The powered lid of a delivery robot is a thin formed plastic shell. This part stiffens its rear edge and gives hinges, lifting rods and stop cords something solid to hold.

Datum: the hinge axis at the robot's middle, lid shut.
- Lid: its flat underside is 31.4 mm above the axis and, from 44.5 mm ahead of it, curves down to the rear edge with a radius of 38.5 mm.
- Two hinge leaves, 36 mm wide, centred at ±84 mm; they bear 4.1 mm above the axis. Their M3 screws are 15 mm ahead, ±10 mm from each leaf's centre.
- Two rods, 5 mm thick, at ±56 mm, on 5 mm pins 38 mm ahead and 14.4 mm up.
- Two 3 mm cords at ±90 mm, 70 mm ahead and 19.4 mm up. They stop the open lid, with 570 N each. Each leaves its eye towards the middle and turns down to a hole in the frame below, at ±98 mm and 44 mm ahead; under the shut lid it lies there in a slack bow, which needs room.
- Within 66 mm of the middle, stay at least 8 mm above the axis.
- Outdoors; 200 a year.

Six fixing points must keep their places to each other, so they belong in one piece. It follows the lid's curved inside, which gives a wide surface for glue and no screws through the roof. Such a shape, with slots and cross holes, suits sintered PA12 at this volume.

The cords' 570 N is the hard load. Each eye grows from a pad of 28 x 52 mm under the roof, so the bond sees about 0.4 MPa on average. The cord's stop bears on an eye 14 mm long. But the cord turns down at the eye's inner mouth, by a little more than a right angle, as its hole lies 8 mm further out; a sharp edge there would cut into cord and plastic under this load. So the mouth is rounded to 4 mm, on past its crest to the eye's outside, and the cord presses with 570 / (4 x 3) = 48 MPa, which PA12 just bears. The round shortens the cord's way, so the cord's designer is asked to crimp it 1 mm shorter, at 105 mm between its stops, to stop the lid at the same angle.

Each rod hangs in a slot of 5.6 mm between cheeks of 7.2 mm, which support its pin on both sides. The hinge screws go into brass inserts in solid blocks. Between the rods the piece is only a 4 mm layer. It is finished in black.

The model, in build123d:

```python
"""Lid bracket. Bonded into the lid's rear shoulder; it carries the hinge leaves, the rods' pins and the eyes of the stays, which are the stop cords.
x to the robot's left, y to its rear, z up, the origin on the floor between its axles: the hinge axis lies at y = 246, z = 477.6"""

import math
from functools import cache
from build123d import *

PIN_D = 5
CABIN_R = 98
REAR_R = 82
RIM_TOP = 481
RIM_LIP = 3
COLLAR_TOP = RIM_TOP + RIM_LIP
LID_Z, LID_TOP, LID_HALF, LID_FRONT, LID_REAR, LID_DRAFT, LID_SHOULDER, LID_T = 482, 511.5, 181, -208, 241, 12, 41, 2.5
STAY_D = 3
STAY_EYE = (90, 176, 497)
STAY_EYE_L = 14
STAY_MOUTH_R = 4  # the loaded cord turns down over it
HINGE, HINGE_X, LEAF_L, LEAF_W, LEAF_T, HINGE_PIN_D, LEAF_SCREW = (246, 477.6), 84, 36, 22, 2, 4, (10, 15)
CURL_R = HINGE_PIN_D / 2 + 0.1
LEAF_BACK = CURL_R + LEAF_T
LEAF_TOP = HINGE[1] + LEAF_BACK
ROD_X = 56
ROD_T = 5
ROD_PIN = (208, 492)
ROD_LUG = 10
PRINT_PLAY = 0.3  # in the sockets of sintered pieces
UP, DOWN = (Align.CENTER, Align.CENTER, Align.MIN), (Align.CENTER, Align.CENTER, Align.MAX)
X = Vector(1, 0, 0)
Y = Vector(0, 1, 0)
Z = Vector(0, 0, 1)


def cos(degrees):
    return math.cos(math.radians(degrees))


def tan(degrees):
    return math.tan(math.radians(degrees))


def spot(at, axis=Z, across=None):
    """A place at a point, with its z along the axis and its x across."""
    axis = Vector(axis).normalized()
    across = Vector(across) if across is not None else (Z if abs(axis.X) > 0.9 else X)
    return Plane(at, x_dir=(across - axis * across.dot(axis)).normalized(), z_dir=axis).location


def drill(places, d, depth):
    with Locations(*places):
        Cylinder(d / 2, depth, align=DOWN, mode=Mode.SUBTRACT)


def insert_holes(places, depth=7):
    """For a heat-set insert M3 x 4, with room for the screw's tip."""
    drill(places, 4, 4)
    drill(places, 3.2, depth)


def block(place, size, r, align=UP, mode=Mode.ADD, draft=0):
    """A box with its upright edges rounded, standing on or hanging from the place; with draft it narrows away from there."""
    foot = (place if isinstance(place, Location) else Pos(*place)) * Rot(0 if align == UP else 180, 0, 0)
    grow = size[2] * tan(max(-draft, 0))
    w, h = size[0] + 2 * grow, size[1] + 2 * grow
    with BuildSketch(foot * Pos(0, 0, size[2]) * Rot(180, 0, 0) if grow else foot, mode=Mode.PRIVATE) as outline:
        if 2 * r < min(size[:2]):
            RectangleRounded(w, h, r + grow)
        elif w == h:
            Circle(w / 2)
        else:
            SlotOverall(max(w, h), min(w, h), rotation=0 if w > h else 90)
    extrude(outline.sketch, amount=size[2], taper=abs(draft), mode=mode)


def plan(half, front, rear, z, grow=0):
    """The outline that cabin, rim and lid share, rounder in front than behind."""
    with BuildSketch(Plane.XY.offset(z), mode=Mode.PRIVATE) as outline:
        with Locations((0, (front + rear) / 2)):
            Rectangle(2 * (half + grow), rear - front + 2 * grow)
        fillet(outline.vertices().group_by(Axis.Y)[0], CABIN_R + grow)
        fillet(outline.vertices().group_by(Axis.Y)[-1], REAR_R + grow)
    return outline.sketch


def leaf_screws(s):
    return [(s * HINGE_X + k * LEAF_SCREW[0], HINGE[0] - LEAF_SCREW[1]) for k in (-1, 1)]


@cache
def lid_form(inset=0, foot=LID_Z):
    spread = 10 * tan(LID_DRAFT) - inset / cos(LID_DRAFT)
    with BuildPart() as form:
        extrude(plan(LID_HALF, LID_FRONT, LID_REAR, LID_Z - 10, spread), amount=LID_TOP - inset - LID_Z + 10, taper=LID_DRAFT)
        fillet(form.edges().group_by(Axis.Z)[-1], LID_SHOULDER - inset)
        split(bisect_by=Plane.XY.offset(foot), keep=Keep.TOP)
    return form.part


front = ROD_PIN[0] - 8
with BuildPart() as bracket:
    add(lid_form(LID_T, LEAF_TOP))
    with Locations((0, front, LEAF_TOP)):
        Box(2 * HINGE_X + LEAF_L + 4, 50, 40, align=(Align.CENTER, Align.MIN, Align.MIN), mode=Mode.INTERSECT)
    with BuildPart(mode=Mode.SUBTRACT):
        add(lid_form(LID_T + 4, LID_Z - 2))
        with Locations((0, front, LID_Z)):
            Box(2 * ROD_X - 20, 120, 80, mode=Mode.INTERSECT)
    with Locations((0, LID_REAR, LID_Z)):
        Box(2 * (ROD_X + ROD_LUG), 100, 2 * (COLLAR_TOP + 2 - LID_Z), mode=Mode.SUBTRACT)  # keeps the middle 8.4 above the hinge axis
    for s in (-1, 1):
        with Locations((s * ROD_X, ROD_PIN[0], LID_Z)):
            Box(ROD_T + 0.6, 36, 2 * (ROD_PIN[1] - LID_Z + 7), mode=Mode.SUBTRACT)
        with Locations((s * (ROD_X + ROD_LUG), front, LID_Z)):
            Box(50, 2 * (HINGE[0] - LEAF_W - front - 1), 42, align=(Align.MIN if s > 0 else Align.MAX, Align.CENTER, Align.CENTER), mode=Mode.SUBTRACT)
        drill([spot((s * (ROD_X + ROD_LUG), *ROD_PIN), s * X)], PIN_D + 0.2, 2 * ROD_LUG)
        x, y, z = STAY_EYE
        with BuildPart():
            block(spot((s * (x - 1), y, z + 6), s * X, Z), (26, 14, STAY_EYE_L + 1), 7)  # 1 too long, for the round to form its whole end
            bore, r = (STAY_D + PRINT_PLAY) / 2, STAY_MOUTH_R
            with BuildSketch(spot((s * x, y, z), -s * Z, Y)):
                with BuildLine():
                    mouth = ThreePointArc((bore, r), (bore + r, 0), (bore + 2 * r, r))
                    Polyline(mouth @ 1, (bore + 3 * r, -r), (0, -r), (0, STAY_EYE_L + 1), (bore, STAY_EYE_L + 1), mouth @ 0)
                make_face()
            revolve(axis=Axis((s * x, y, z), s * X), mode=Mode.SUBTRACT)  # the cord's hole, with its rounded mouth
            block((s * x, y + 8, LID_TOP), (2 * STAY_EYE_L, 52, LID_T + 6), 4, DOWN)
            add(lid_form(LID_T), mode=Mode.INTERSECT)
        insert_holes([spot((x, y, LEAF_TOP), -Z) for x, y in leaf_screws(s)])

result = bracket.part
```
